Forty a year of this piece are needed: the suction face that lifts a moulded disc, with room for a sprue gripper in its middle. Datum: the axis and the back face, which lies on a gasket against a flat bar.

The bar has a 21 mm pilot bore, a vacuum port 14 mm from the axis at 50°, and three M2.5 screws at 18 mm radius. The gasket must fit one way only. Gripper fingers sweep an 18 mm circle and reach 5 mm in from the back. Sprues up to 8 mm thick enter from the front.

Five cups, 8 mm across, with M3 stems, stand 4 mm above their seat. They must touch the disc between its 15 mm hole and a 35 mm circle. An M3 disc sensor screws into the rim at 270°. The worst push on the front is 188 N. Keep within 15 mm of the bar.

Nearly everything here is round, so I turn it from 6061 and then mill and tap it: 44 mm across and 10 mm thick, with a 20.95 mm pilot behind.

The cups sit at 13.5 mm radius and cover 9.5 to 17.5 mm, inside the allowed ring. They stand in a recess 2 mm deep, so their lips lead by 2 mm; a hard push lands on the rim and not on crushed cups.

One port has to feed five cups. A ring groove, 2.6 mm wide and 3.5 mm deep, is cut in the back, and each cup's thread breaks into it. The gasket closes the groove.

Inside, an 18.5 mm bore, 5.5 mm deep, clears the fingers. In front it narrows to 14 mm, which passes the sprue and leaves metal round the cups.

The screws stand at 0, 110 and 240°, an uneven spacing that fits one way only.

The part in CadQuery (millimetres):

```python
"""Head."""

import math
import cadquery as cq

COARSE = {2.5: 0.45, 3: 0.5}
EDGE = 0.3  # edge break
PLAY = 0.05  # a pilot is so much under its bore

HEAD_D, HEAD_T, HEAD_RECESS, HEAD_BORE = 44, 10, (39, 2), 14
HEAD_PILOT, FINGER_ROOM = (21, 2), (18.5, 5.5)  # diameter and depth
CUP_R = 13.5
CUP_D = 3
GALLERY_W = 2.6
GALLERY_DEPTH = 3.5
HEAD_SCREW_R, HEAD_SCREW_ANGLES = 18, (0, 110, 240)  # uneven, so that gasket and head fit one way only


def polar(r, angle):
    return r * math.cos(math.radians(angle)), r * math.sin(math.radians(angle))


def core_size(size):
    return round((size - COARSE[size]) * 20) / 20


def tapped(plane, at, size, thread, depth):
    """A blind tapped hole that runs from its mouth along the plane's y axis."""
    r, core = size / 2, core_size(size) / 2
    return (
        cq.Workplane(plane, origin=at)
        .polyline([(0, 0), (r, 0), (r, thread), (core, thread), (core, depth), (0, depth + 0.6 * core)])
        .close()
        .revolve(360, (0, 0, 0), (0, 1, 0))
    )


# turned body
pilot_r = (HEAD_PILOT[0] - PLAY) / 2
head_r = HEAD_D / 2
recess_r, floor = HEAD_RECESS[0] / 2, HEAD_T - HEAD_RECESS[1]
bore_r = HEAD_BORE / 2
room_r, room_top = FINGER_ROOM[0] / 2, FINGER_ROOM[1]
bottom = -HEAD_PILOT[1]

head = (
    cq.Workplane("XZ")
    .polyline([
        # outside
        (pilot_r - EDGE, bottom), (pilot_r, bottom + EDGE), (pilot_r, 0),
        (head_r - EDGE, 0), (head_r, EDGE), (head_r, HEAD_T - EDGE), (head_r - EDGE, HEAD_T),
        # inside
        (recess_r + EDGE, HEAD_T), (recess_r, HEAD_T - EDGE), (recess_r, floor),
        (bore_r + EDGE, floor), (bore_r, floor - EDGE), (bore_r, room_top + EDGE), (bore_r + EDGE, room_top),
        (room_r, room_top), (room_r, bottom + EDGE), (room_r + EDGE, bottom),
    ])
    .close()
    .revolve(360, (0, 0, 0), (0, 1, 0))
)

# gallery
head = head.cut(
    cq.Workplane("XY")
    .circle(CUP_R + GALLERY_W / 2)
    .circle(CUP_R - GALLERY_W / 2)
    .extrude(GALLERY_DEPTH)
)

# cups
head = head.cut(
    cq.Workplane("XY", origin=(0, 0, GALLERY_DEPTH))
    .polarArray(CUP_R, 36, 360, 5)
    .circle(CUP_D / 2)
    .extrude(floor - GALLERY_DEPTH)
)

# head screws
for a in HEAD_SCREW_ANGLES:
    head = head.cut(tapped("XZ", (*polar(HEAD_SCREW_R, a), 0), 2.5, 4.6, 4.6 + 2.5 * COARSE[2.5]))

# disc sensor
head = head.cut(tapped("XY", (0, -HEAD_D / 2, 4), 3, 3.8, 4.8))

result = head
```
